Under the nose of a spraying drone hang a forward radar and a flow meter. Both need one stiff support below the floor plate. 300 a year.

Datum: x = 0 is the flow meter's mounting face, x to the nose; z = 0 is the plate's underside.
- Plate: two M4 nuts at x = 22, y = ±12. Other screw heads begin at x = 46 and end at x = −12.
- Flow meter, 95 g, on the tail side: two M3 threads at y = ±12, z = −42.
- Radar, 190 g, 96 mm high, 90 wide and 42 deep, looking forward: two M3 threads at y = ±12, z = −110.
- The rotors turn at 2,000 to 3,850 rpm, or 33 to 64 Hz. The radar shouldn't resonate with that.
- Spray and washing.

Stiffness decides the thickness. I use one bent strip, 44 mm wide: a lip of 40 mm under the plate and a leg 130 mm down. In 6 mm aluminium, strip and lip together give about 78 N/mm at the radar's screws. The radar weighs 0.19 kg. It also tilts as the strip bends, which counts as another 0.04 kg, and strip and meter add 0.05 kg. With 0.28 kg that is √(78,000/0.28)/2π = 84 Hz, above the rotors' 64 Hz. A 5 mm strip gives only about 45 N/mm and, with 0.27 kg, √(45,000/0.27)/2π = 65 Hz, so it would resonate at full rotor speed. A 3 mm strip would come to 31 Hz, at the foot of the rotors' range. Blade passing, at twice the rotor speed, still crosses 84 Hz, so the radar's picture has to be tested in flight. These sums take the plate as rigid, so the first mast has to be tapped on its frame, to see that it rings well above 64 Hz.

The strip is laser-cut from 5052, which bends well at this thickness, with an inside radius of 9 mm. The lip is long enough to reach across the bending die, and ends 6 mm before the next screw heads. Meter and radar sit on opposite faces, so they may overlap in height. The screw holes are 4.5 and 3.4 mm. The two in the lip begin less than 5 mm from the bend, which would pull them oval, so they are drilled after bending. M4 × 12 screws hold the lip to the plate. The part is tumbled and anodised.

The model, in CadQuery:

```python
"""Sensor mast."""

import cadquery as cq

MAST_T = 6
MAST_R = 9
MAST_W = 44
MAST_LIP = 40
MAST_DROP = 130
MAST_SCREWS = [(22, -12), (22, 12)]
METER_AT, RADAR_AT, MAST_HOLE_Y = -42, -110, 12  # down the mast from the floor plate

bend = MAST_R + MAST_T  # outside bend radius

# a bent strip with its outer corner at the origin
mast = (
    cq.Workplane("XZ")
    .moveTo(MAST_LIP, 0)
    .lineTo(bend, 0)
    .tangentArcPoint((0, -bend), relative=False)
    .lineTo(0, -MAST_DROP)
    .lineTo(MAST_T, -MAST_DROP)
    .lineTo(MAST_T, -bend)
    .tangentArcPoint((bend, -MAST_T), relative=False)
    .lineTo(MAST_LIP, -MAST_T)
    .close()
    .extrude(MAST_W / 2, both=True)
)

screw_holes = cq.Workplane("XY").pushPoints(MAST_SCREWS).circle(4.5 / 2).extrude(-MAST_T)
mast = mast.cut(screw_holes)  # drilled after bending

sensor_holes = (
    cq.Workplane("YZ")
    .pushPoints([(y, z) for z in (METER_AT, RADAR_AT) for y in (MAST_HOLE_Y, -MAST_HOLE_Y)])
    .circle(3.4 / 2)
    .extrude(MAST_T)
)
mast = mast.cut(sensor_holes)

result = mast
```
